People with wet hands set an aquarium chiller's temperature through this part, which covers four keys, a green display and three lamps and must keep water out of all of them. Measured from the panel's centre, the flat face inside a raised bead reaches 66.9 mm to each side, 33.4 mm up and 25.4 mm down in the middle, and 27.9 mm up and 12.4 mm down at the sides; the 7.5 mm square keys stand 10.5 mm below centre, at 27.2, 16 and 4.8 mm to the left and 28.5 mm to the right. A 0.1 mm spacer, adhesive on both faces, lies beneath and seals this part to the face, the keys end 0.1 mm below this part and travel 0.25 mm against 1.6 N, the face is sunk by 0.6 mm over 18 mm squares round them, and yearly demand is 4,000.

Any hole for a key or lamp would be a way in for water, so the film is one closed skin. Display and lamps must show through it and keys must work through it, which calls for a clear, flexible sheet. PET is both, and it stands repeated bending.

To press a key, the film bends by 0.1 + 0.25 = 0.35 mm, which the 0.6 mm deep relief allows. The film is 0.15 mm thick, 0.25 mm with its spacer. A 0.3 mm film would make 0.4 mm, and (0.4 / 0.25)³ = 4 times the bending stiffness, on top of the switch's own 1.6 N. I estimate about 5 N at the finger as drawn, to be tested.

The outline follows the bead 0.2 mm inside its foot, so the film lies flat and its edge is protected from fingernails. It is cut from sheet on a steel-rule die.

The part in FreeCAD (millimetres):

```python
"""Key film. One closed skin over keys, lamps and display."""

import FreeCAD as App
import Part
from FreeCAD import Vector

BEZEL = (73.5, 40, 34.5, -19, -32, 10)
FILM_T = 0.15


def shield(sizes, thickness, grow=0):
    """A plate with the panel's arched outline. Sizes: half width, top at middle and side, bottom at side and middle, corner radius."""
    half, top, top_side, low_side, low, radius = (v + grow * s for v, s in zip(sizes, (1, 1, 1, -1, -1, 1)))
    top_right = Vector(half, top_side, 0)
    top_left = Vector(-half, top_side, 0)
    low_left = Vector(-half, low_side, 0)
    low_right = Vector(half, low_side, 0)
    outline = Part.Wire([
        Part.Arc(top_right, Vector(0, top, 0), top_left).toShape(),
        Part.LineSegment(top_left, low_left).toShape(),
        Part.Arc(low_left, Vector(0, low, 0), low_right).toShape(),
        Part.LineSegment(low_right, top_right).toShape(),
    ])
    plate = Part.Face(outline).extrude(Vector(0, 0, thickness))
    corners = [e for e in plate.Edges if abs(e.CenterOfMass.z - thickness / 2) < 1e-6]
    return plate.makeFillet(radius, corners)


film = shield(BEZEL, FILM_T, -6.8)

result = film
Part.show(result)
```
